Two upright plates, 38.2 mm apart, hold each folding arm of a six-rotor drone; design one, used 3,600 times a year. With x from the hub's axis and y from the arm's middle, the arm pivots on an M3 screw at (112, -18) and locks by another at (98.9, 6.7) when spread or (126.8, 5.7) when folded 60° down. Two level decks, 2.5 mm thick, have 7 mm long tabs centred at x = 78, with undersides at y = -3.25 and -43.95. A lid between y = 34.2 and 36.8, of 59.5 mm radius, must lift past the plate's inner end, and another plate lies below y = -48.9. Full thrust puts 54 N on the pivot and 54 N the other way on the lock. Boards and wires need the space between the decks near the hub, and use is dry and outdoors.

The plate turns a 1.5 N m moment from the arm into forces on two decks, and must stay open toward the hub for the electronics. An E shape does this: a tongue holds the middle deck, a lower horn holds the bottom deck, and an upper horn stands beside the lid. The upper horn ends at x = 56.5, just outside the lid's rim.

It is routed from 2.5 mm phenolic laminate. A 54 N load on a 3 mm screw gives 54/(3 × 2.5) = 7 MPa of bearing stress.

The deck slots are only 0.05 mm longer than their tabs, since play here shows up many times larger at the motor. Their width has 0.3 mm of play, placed outside the two decks, so that 38.2 mm of plate fits exactly between them.

Three more screw holes take cross bars to the partner plate, two in the upper horn and one just above the bottom deck. The outer corners are rounded by 23 mm, and a short curved slot lightens the plate.

The part in CadQuery (millimetres):

```python
"""Hub rib."""

import math
import cadquery as cq


def polar(radius, angle, centre=(0, 0)):
    return centre[0] + radius * math.cos(math.radians(angle)), centre[1] + radius * math.sin(math.radians(angle))


THIN, THICK = 1.5, 2.5
HUB_TAB = 7
PLAY = 0.2
THICK_PLAY = 0.3
RIB_PLAY = 0.05  # along a rib's slots, which take one tab each and keep the arm level
THICK_SLOT = THICK + THICK_PLAY
CORNER_D, CORNER_INSET = 0.8, 0.25  # a slot's corners are drilled out, so that a square tab enters
SCREW_HOLE = 3.2
STANDOFF_D = 5
CHANNEL = 35  # between the sides of an arm or a leg
ARM_WIDTH = CHANNEL + 2 * THIN
RIB_GAP = ARM_WIDTH + PLAY  # no bar spans it near the fold, so the ribs spring to the arm's true width
SADDLE_POST, SPACER = 20, 5
SADDLE_Z = 259  # undersides, from the floor
GEAR_Z = SADDLE_Z + THICK + SADDLE_POST
LOWER_DECK_Z = GEAR_Z + THICK + SPACER
MIDDLE_DECK_Z = LOWER_DECK_Z + THICK + RIB_GAP
ARM_Z = MIDDLE_DECK_Z + THICK + THIN / 2  # middle of the arm web
PIVOT = (112, -18)
LOCK_RADIUS, LOCK_ANGLE, FOLD = 28, 118, 60
LOCK_SPREAD = polar(LOCK_RADIUS, LOCK_ANGLE, PIVOT)
LOCK_FOLDED = polar(LOCK_RADIUS, LOCK_ANGLE - FOLD, PIVOT)
HORN_END = 56.5
RIB_TOP = [(HORN_END, 40.3), (100, 32.5), (146, 5)]  # each edge runs to a corner, which is then rounded
RIB_BOTTOM = [(111, -34), (84, -48.6)]
RIB_LOWER_HORN = [(72, -48.6), (72, -37.5)]
RIB_LOWER_BAY = [(90, -28.5), (108, -9.5)]
RIB_TONGUE = [(69, -6.5), (69, 1.5)]
RIB_UPPER_BAY = [(104, 13), (79, 24.5), (HORN_END, 29)]
RIB_NOSE_R, RIB_BAY_R, RIB_CORNER_R = 23, 5, 2
RIB_STANDOFFS = [(68, 31.5), (96.5, 27), (87, LOWER_DECK_Z + THICK + STANDOFF_D / 2 - ARM_Z)]  # the last lies on the lower deck
RIB_EYE, RIB_EYE_WIDTH = [(108.5, 5.5), (112.5, 0.5), (113.5, -5)], 4.5
DECK_TAB_R = 78


def corners_at(wire, *points):
    return [min(wire.Vertices(), key=lambda v: (v.Center() - cq.Vector(*p)).Length) for p in points]


def cut_slots(body, points, length, width):
    """Square-ended slots with drilled corners."""
    dx, dy = length / 2 - CORNER_INSET, width / 2 - CORNER_INSET
    corners = [(x + i * dx, y + j * dy) for x, y in points for i in (-1, 1) for j in (-1, 1)]
    return (
        body.pushPoints(points).rect(length, width).cutBlind(THICK)
        .pushPoints(corners).circle(CORNER_D / 2).cutBlind(THICK)
    )


outline = (
    cq.Workplane("XY")
    .moveTo(*RIB_TOP[0])
    .threePointArc(*RIB_TOP[1:])
    .threePointArc(*RIB_BOTTOM)
    .lineTo(*RIB_LOWER_HORN[0])
    .lineTo(*RIB_LOWER_HORN[1])
    .threePointArc(*RIB_LOWER_BAY)
    .lineTo(*RIB_TONGUE[0])
    .lineTo(*RIB_TONGUE[1])
    .lineTo(*RIB_UPPER_BAY[0])
    .threePointArc(*RIB_UPPER_BAY[1:])
    .close()
    .val()
)
outline = outline.fillet2D(RIB_NOSE_R, corners_at(outline, RIB_TOP[-1], RIB_BOTTOM[-1]))
outline = outline.fillet2D(RIB_BAY_R, corners_at(outline, RIB_LOWER_BAY[-1], RIB_UPPER_BAY[0]))
outline = outline.fillet2D(
    RIB_CORNER_R, corners_at(outline, *RIB_LOWER_HORN, *RIB_TONGUE, RIB_UPPER_BAY[-1], RIB_TOP[0])
)

rib = cq.Workplane("XY").newObject([outline]).toPending().extrude(THICK)
eye = (
    cq.Workplane("XY")
    .moveTo(*RIB_EYE[0])
    .threePointArc(*RIB_EYE[1:])
    .offset2D(RIB_EYE_WIDTH / 2)
    .extrude(THICK)
)
rib = rib.cut(eye)
# Between its slots the rib is as high as the decks' posts, whatever the decks' thickness.
deck_slots = [(DECK_TAB_R, z - ARM_Z) for z in (LOWER_DECK_Z + THICK - THICK_SLOT / 2, MIDDLE_DECK_Z + THICK_SLOT / 2)]
rib = cut_slots(rib, deck_slots, HUB_TAB + RIB_PLAY, THICK_SLOT)
rib = (
    rib.pushPoints([*RIB_STANDOFFS, PIVOT, LOCK_SPREAD, LOCK_FOLDED])
    .circle(SCREW_HOLE / 2)
    .cutBlind(THICK)
)

result = rib
```
